- Covers the flight electronics on a quadcopter's upper plate, and carries a satellite antenna.
- Datum: the plate's top face at the aircraft's centre.
- Outline of the housing below the plate: 194 mm wide, from 175 mm ahead to 130 mm behind; corners cut at 45° to ends 104 mm wide in front and 134 mm behind.
- M3 nuts in the plate: 80 mm to each side, 66 mm fore and aft.
- Autopilot: 48 × 84 mm, centred, 33 mm high with its pads, giving off 3 W. Receiver: 40 × 36 mm, 78 mm ahead, 13 mm high.
- Antenna: upright, 141 mm ahead, 24 g, on a 36 mm base. Its socket has a 1/4-36 thread 10 mm long and an 8 mm hexagon. A 2 mm nut goes on top, and 6 mm of thread must stand above it.
- Dry weather, up to 40 °C.
- 20 a year.

So few covers can't pay for a mould, so this is a printed PA12 shell, 1.2 mm thick where it lies level and 1.1 to 1.8 mm in its sloping walls. Its flat facets follow the housing's outline.

It has two levels. A low shelf, 21.5 mm up, gives the antenna a flat seat in front. Behind it a crown rises to 58.5 mm over the autopilot and its leads. The antenna's base just fits between the shelf's front edge and the crown.

Under the antenna, the shell thickens to 3.5 mm. A hexagonal pocket 1.5 mm deep keeps the socket from turning and leaves a 2 mm wall. With the 2 mm nut, exactly 6 mm of thread stands free.

Screws through the crown's roof would be long and would bend the shell. Instead, four wells lead down to feet 2.5 mm thick that rest on the plate, where short M3 screws clamp them.

Six slanted slots in each flank let the warm air out, which dry weather allows.

The part in build123d (millimetres):

```python
"""Top cover."""

from build123d import *

UP = (Align.CENTER, Align.CENTER, Align.MIN)
DOWN = (Align.CENTER, Align.CENTER, Align.MAX)
M3_CLEAR = 3.4
PRINT_PLAY = 0.2
UPPER_Z, UPPER_T = 590, 1.5
ROOF_Z = UPPER_Z + UPPER_T
HULL_HALF = 97
NOSE_Y = -175
NOSE_HALF = 52
TAIL_Y, TAIL_HALF = 130, 67
HULL_PLAN = (HULL_HALF, NOSE_Y, NOSE_HALF, TAIL_Y, TAIL_HALF)
SHELF_Z, SHELF_PLAN = 613, (88, -160, 50, 127, 63)
DOME_PLAN = (86, -122, 54, 124, 62)
CROWN_Z, CROWN_PLAN = 650, (69, -88, 49, 86, 52)
COVER_SCREWS = [(x, y) for x in (-80, 80) for y in (-66, 66)]
COVER_WALL, COVER_FOOT = 1.2, 2.5
STUB_Y = -141
STUB_D = 33
SMA_HOLE = 6.6
SMA_WALL = 2
SMA_POCKET = 1.5
SMA_FLATS = 8


def octagon(half, front, front_half, rear, rear_half):
    """Plan of the housing: a rectangle with its corners cut at 45 degrees."""
    port = [(front_half, front), (half, front + half - front_half), (half, rear - half + rear_half), (rear_half, rear)]
    return port + [(-x, y) for x, y in reversed(port)]


def antenna_pocket():
    """Keeps an SMA socket from turning; z = 0 is the pocket's floor, and z points out through the wall."""
    with BuildPart() as pocket:
        with BuildSketch():
            RegularPolygon((SMA_FLATS + PRINT_PLAY) / 2, 6, major_radius=False)
        extrude(amount=-SMA_POCKET)
        Cylinder(SMA_HOLE / 2, SMA_WALL, align=UP)
    return pocket.part


def cover_body(wall):
    """The faceted roof, z = 0 on the upper plate; with a wall, the room under it."""
    shelf, crown = SHELF_Z - ROOF_Z, CROWN_Z - ROOF_Z
    with BuildPart() as body:
        for levels, inset in ((((0, HULL_PLAN), (shelf - wall, SHELF_PLAN)), 1.15 * wall), (((shelf - wall, DOME_PLAN), (crown - wall, CROWN_PLAN)), 1.1 * wall)):
            for z, plan in levels:
                with BuildSketch(Plane.XY.offset(z)):
                    Polygon(*octagon(*plan), align=None)
                    if wall:
                        offset(amount=-inset, kind=Kind.INTERSECTION)
            loft(ruled=True)
    return body.part


shelf = SHELF_Z - ROOF_Z
with BuildPart() as wells:
    with Locations(*COVER_SCREWS):
        Cylinder(4.8, CROWN_Z - ROOF_Z, align=UP)
    add(cover_body(0), mode=Mode.INTERSECT)
with BuildPart() as cover:
    add(cover_body(0))
    add(cover_body(COVER_WALL), mode=Mode.SUBTRACT)
    add(wells.part)
    with Locations(*[(x, y, CROWN_Z - ROOF_Z) for x, y in COVER_SCREWS]):
        CounterBoreHole(M3_CLEAR / 2, 3.5, CROWN_Z - ROOF_Z - COVER_FOOT)
    with Locations((0, STUB_Y, shelf)):
        Cylinder(STUB_D / 2, SMA_WALL + SMA_POCKET, align=DOWN)
    with Locations((0, STUB_Y, shelf - SMA_WALL)):
        add(antenna_pocket(), mode=Mode.SUBTRACT)
    with BuildSketch(Plane.YZ):  # gills in both flanks
        with Locations((0, shelf + 17)):
            with GridLocations(16, 0, 6, 1):
                SlotOverall(22, 4, rotation=60)
    extrude(amount=HULL_HALF, both=True, mode=Mode.SUBTRACT)

result = cover.part
```
